Cover for the belt drive on the left side of a robot's wrist fork.

- Datum: the wrist's tilt axis and the robot's middle plane; x forward, y left, z up.
- The fork's machined edge is at y 45, with a gasket 0.8 thick when squeezed. Its side outline runs tangent round a radius of 50.5 at the axis and one of 59.5 at x −201, and ends at x −160. At the edge it is already set in by about 2.5.
- M3 threads at (x, z): −147, ±49.5; −65, ±46; 35.2, ±24.7.
- Two pulleys turn at x 0 and −99, out to radius 20.5 and y 55.8.
- The wrist must pass a 130 mm slot, so stay within y 65. No screw head may reach past the cover's side outline or its face.
- Behind x −162 is a link that doesn't roll with the fork.
- Knocks from workpieces; IP40, which keeps out solids of 1 mm and more, but not dust; removed to tension the belt.
- 2,000 a year.

Pulleys and slot leave little room for the cover's face. I put its outside at y 59 and make it 2 mm thick: 1.2 mm remain over the pulley, and the wrist is 6 mm inside its limit on this side.

A thin, curved shell in this number suits die casting in A380. It takes a knock better than plastic, and walls of 2 mm fill well. The seam is the parting line. From there the sides bevel inward to the flat face, which gives draft and leaves no sharp corner to catch in a machine. The rear wall has 1.5° and ends at x −160, clear of the link behind.

The six screws sit in scoops that run out through the side, so the heads stay within the outline and the face, though their outer edges stand out of the bevel, and the mould still opens straight. Each has 3 mm of metal under its head, inside a boss that also presses the gasket. It is painted.

CAD program (CadQuery, mm):

```python
"""Fork cover left. The wrist's tilt axis lies at x 351 here; y and z are as in the brief."""

import math
import cadquery as cq

WRIST_X = 351
DRAFT = math.tan(math.radians(1.5))
GASKET_GAP = 0.8
CLEAR = {2.5: 2.9, 3: 3.4, 4: 4.5, 5: 5.5, 6: 6.6, 8: 9, 12: 13.5}
HEAD = {2.5: 4.5, 3: 5.5, 4: 7, 5: 8.5, 6: 10, 8: 13, 12: 18}


def radial(r, angle, z=0, x=0):
    """A cover screw on a round end: its place, and the way in which its scoop opens."""
    return x + r * math.cos(math.radians(angle)), z + r * math.sin(math.radians(angle)), angle


FOREARM_BEVEL = [(40, 1), (45.5, 2.6), (50.5, 6.3), (54.7, 12.5), (58, 20), (60.5, 28)]  # y, inset
SEAM_X = 189
SEAM_GAP = 2
FORK_X = SEAM_X + SEAM_GAP
FORK_SEAM = 45
FORK_Y = 59
FORK_COVER_WALL = 2
FORK_SIDE = [(WRIST_X, 0, 50.5), (150, 0, 59.5)]
FORK_SCREWS = [(204, 49.5, 90), (204, -49.5, -90), (286, 46, 90), (286, -46, -90), radial(43, 35, x=WRIST_X), radial(43, -35, x=WRIST_X)]
SCREW = 3
SCREW_FLOOR = 3  # metal under a cover screw's head
COVER_Y = FORK_SEAM + GASKET_GAP


def outline(circles, y, inset=0):
    """A side outline at y, drawn like a belt round two circles (x, z, radius)."""
    (x0, z0, r0), (x1, z1, r1) = circles
    tilt = math.asin((r1 - r0) / (x0 - x1))
    r0, r1 = r0 - inset, r1 - inset
    s, c = math.sin(tilt), math.cos(tilt)
    return (
        cq.Workplane("XZ", origin=(0, y, 0))
        .moveTo(x0 + r0 * s, z0 - r0 * c)
        .threePointArc((x0 + r0, z0), (x0 + r0 * s, z0 + r0 * c))
        .lineTo(x1 + r1 * s, z1 + r1 * c)
        .threePointArc((x1 - r1, z1), (x1 + r1 * s, z1 - r1 * c))
        .close()
        .val()
    )


def fork_skin(wall=0):
    """The fork's bevelled side, lofted through FOREARM_BEVEL; with a wall, the room inside it."""
    wires = []
    for k, (y, inset) in enumerate(FOREARM_BEVEL):
        before, after = FOREARM_BEVEL[max(k - 1, 0)], FOREARM_BEVEL[min(k + 1, len(FOREARM_BEVEL) - 1)]
        lean = 0 if k == 0 else math.atan2(after[1] - before[1], after[0] - before[0])
        wires.append(outline(FORK_SIDE, y - wall * math.sin(lean), inset + wall * math.cos(lean)))
    return cq.Workplane(obj=cq.Solid.makeLoft(wires))


def fork_end(x, y0, y1):
    """All that lies in front of a cover's drafted rear wall, from y0 to y1."""
    return (
        cq.Workplane("XY", origin=(0, 0, -80))
        .polyline([(x + (y0 - FORK_SEAM) * DRAFT, y0), (450, y0), (450, y1), (x + (y1 - FORK_SEAM) * DRAFT, y1)])
        .close()
        .extrude(160)
    )


def tongue(screw, width, low, high=60, draft=2 * DRAFT, length=22):
    """A round-ended bar that runs out of a wall: a screw's scoop, or its boss."""
    x, z, angle = screw
    way = (math.cos(math.radians(angle)), 0, math.sin(math.radians(angle)))
    plane = cq.Plane(origin=(x, COVER_Y, z), xDir=way, normal=(0, 1, 0))
    wires = []
    for h in (low, high):
        r = width / 2 + draft * (h - low)
        wires.append(
            cq.Workplane(plane)
            .workplane(offset=h)
            .moveTo(0, -r)
            .lineTo(length, -r)
            .lineTo(length, r)
            .lineTo(0, r)
            .threePointArc((-r, 0), (0, -r))
            .close()
            .val()
        )
    return cq.Workplane(obj=cq.Solid.makeLoft(wires, True))


# A die-cast cover's outside with its scoops and holes, and the room in it with its bosses
cover = fork_skin().intersect(fork_end(FORK_X, COVER_Y, FORK_Y))
room = fork_skin(FORK_COVER_WALL).intersect(
    fork_end(FORK_X + FORK_COVER_WALL + 0.5, FORK_SEAM, FORK_Y - FORK_COVER_WALL)
)

for screw in FORK_SCREWS:
    x, z, _ = screw
    hole = cq.Solid.makeCone(
        CLEAR[SCREW] / 2,
        (CLEAR[SCREW] + 0.25) / 2,
        SCREW_FLOOR + 2,
        cq.Vector(x, COVER_Y - 1, z),
        cq.Vector(0, 1, 0),
    )
    cover = cover.cut(tongue(screw, HEAD[SCREW] + 1.2, SCREW_FLOOR)).cut(cq.Workplane(obj=hole))
    room = room.cut(tongue(screw, HEAD[SCREW] + 0.4 + 2 * FORK_COVER_WALL, -6))

result = cover.cut(room)
```
